To tighten a drone's battery strap, the pilot threads its free end through a loop and folds it back on itself. The strap is 15 mm wide and 2.4 mm thick. The loop hangs in a sewn leather eye at the strap's other end, 15 mm wide and 1.6 mm inside, whose axis is the datum; the eye's outside reaches 1.6 mm from that axis. The loop has to swing in the eye by hand. Pulls of up to 18 N come from the battery in a hard landing, and the loop must not spread open. It is used outdoors, and 2,000 are needed each year.

A wire bent into a closed shape needs no welding if its ends meet where nothing can slip out, so the 0.4 mm butt lies in the middle of the bar inside the eye. Wire of 1.4 mm turns freely in the 1.6 mm bore.

With an open butt, the bends carry the load. Half the pull, 9 N, acts 5.55 mm from the end of the loop, and 9 × 5.55 / 0.27 = 185 MPa. Hard 301 spring stainless stays far below yield, so the butt does not open, and it resists rust.

The loop is 17.2 mm wide inside for the 15 mm strap. Between the eye and the far bar there is 4.5 mm for its 2.4 mm thickness. Each end is a single half round of 2.7 mm inside radius, which hard wire can follow, so two bends make the piece. The round ends press slightly into the eye's soft edges.

The model, in build123d:

```python
"""Strap loop."""

from build123d import *

WIRE_D, LOOP_W, LOOP_L, LOOP_GAP = 1.4, 18.6, 6.8, 0.4
LOOP_R = LOOP_L / 2  # each end is one half round, wide enough for hard wire

straight = LOOP_W / 2 - LOOP_R
with BuildPart() as loop:
    with BuildLine() as path:
        Line((0, LOOP_GAP / 2), (0, straight))
        CenterArc((-LOOP_R, straight), LOOP_R, 0, 180)
        Line((-LOOP_L, straight), (-LOOP_L, -straight))
        CenterArc((-LOOP_R, -straight), LOOP_R, 180, 180)
        Line((0, -straight), (0, -LOOP_GAP / 2))
    with BuildSketch(Plane.XZ.offset(-LOOP_GAP / 2)):
        Circle(WIRE_D / 2)
    sweep(path=path.line)

result = loop.part
```
